People lift a 19 kg climbing robot to a pole by two handles, one on each link of its arm. Design the handle.

- It stands on a metal beam, y 25 from the link's axis, over two M4 threads 92 mm apart and 12 mm deep.
- The link's cover lies between beam and hand, with its outside at y 37. Its openings round the threads are 13 mm along the link and 21 across.
- A switch box stands on the cover beyond one of the threads, with its near side 7 mm from that thread's axis.
- Four fingers of a bare hand must fit under it.
- One handle may have to take the whole robot: 186 N.
- Outdoors, handled daily; nothing sharp, and no screw head where the hand closes.
- 40 a year.

The load should go into the beam and not the cover, so the handle is a bow whose legs pass through the cover's openings. Legs of 12 x 20 mm leave 0.5 mm all round.

I sinter it in PA12, which is warm to hold and needs no tool. The bar is 20 x 9 mm, and the bow stands 48 mm above the beam. That leaves 27 mm under the bar: enough for bare fingers, tight for a glove. A large man's hand is some 95 mm across its four fingers, and legs 92 mm apart would leave only 80 between them. So they stand 112 mm apart, which leaves 100. The thread beside the switch box stays. I ask the designers of beam and cover to move the other 20 mm away from it, together with its opening in the cover, and to keep the beam solid under the whole leg. The cover's own screws stay where they are. On threads 92 mm apart, as the brief gives them, this handle does not fit, so none is made before beam and cover are changed.

Taken as a simple beam, the bar sees 186 x 112 / 4 = 5.2 N m, or 19 MPa before its edges are rounded, against some 45 MPa for sintered PA12. The outer corners are cut off by 11 mm, and the edges are rounded to 3.

An M4x30 screw goes down each leg. Its head sits 21 mm above the beam, deep in a 7.7 mm bore, so 9 mm of thread engages and the hand never meets it. The bores come out through the cut corners, though, where a plain rim would be sharp, with an edge of 45 degrees on the outer side. So the rims are rounded by 1 mm. A cut of 8 mm would end in the middle of each mouth; at 11 mm the whole mouth lies in it, and the rounding runs all the way round.

The model, in CadQuery:

```python
"""Handle. Stands on the beam, through the covers."""

import cadquery as cq

CLEARANCE = {2.5: 2.9, 3: 3.4, 4: 4.5, 5: 5.5}
CAP_HEAD = {2.5: (4.5, 2), 3: (5.5, 2.5), 4: (7, 3), 5: (8.5, 4)}  # ISO 4762: across, key
HANDLE_POSTS, HANDLE_H, HANDLE_LEG, HANDLE_BAR, HANDLE_W, HANDLE_BEVEL, HANDLE_SEAT = (106, 218), 48, 12, 9, 20, 11, 21  # posts: 100 between the legs, for a large hand; bevel: takes in the whole mouth of a screw's bore
BEAM_W = 50

(first, second), foot, top = HANDLE_POSTS, BEAM_W / 2, BEAM_W / 2 + HANDLE_H
outside = [(first - HANDLE_LEG / 2, top), (second + HANDLE_LEG / 2, top)]
inside = [(first + HANDLE_LEG / 2, top - HANDLE_BAR), (second - HANDLE_LEG / 2, top - HANDLE_BAR)]

bow = [
    (outside[0][0], foot),
    (outside[0][0], top - HANDLE_BEVEL),
    (outside[0][0] + HANDLE_BEVEL, top),
    (outside[1][0] - HANDLE_BEVEL, top),
    (outside[1][0], top - HANDLE_BEVEL),
    (outside[1][0], foot),
    (inside[1][0], foot),
    *inside[::-1],
    (inside[0][0], foot),
]
handle = (
    cq.Workplane("XY")
    .polyline(bow)
    .close()
    .extrude(HANDLE_W / 2, both=True)
    .edges("|Z")
    .edges(
        cq.selectors.BoxSelector(
            (inside[0][0] - 1, inside[0][1] - 1, -1),
            (inside[1][0] + 1, inside[1][1] + 1, 1),
        )
    )
    .fillet(HANDLE_BEVEL / 2)
)
handle = handle.faces("|Z").edges("not <Y").fillet(3)

handle = (
    handle.copyWorkplane(cq.Workplane("ZX", origin=(0, top, 0)))
    .pushPoints([(0, x) for x in HANDLE_POSTS])
    .cboreHole(CLEARANCE[4], CAP_HEAD[4][0] + 0.7, HANDLE_H - HANDLE_SEAT)
)

# the rims of the bores
rims = cq.selectors.BoxSelector(
    (outside[0][0], top - HANDLE_BEVEL + 2, -5),
    (outside[1][0], top - 2, 5),
)
handle = handle.edges(rims).fillet(1)

result = handle
```
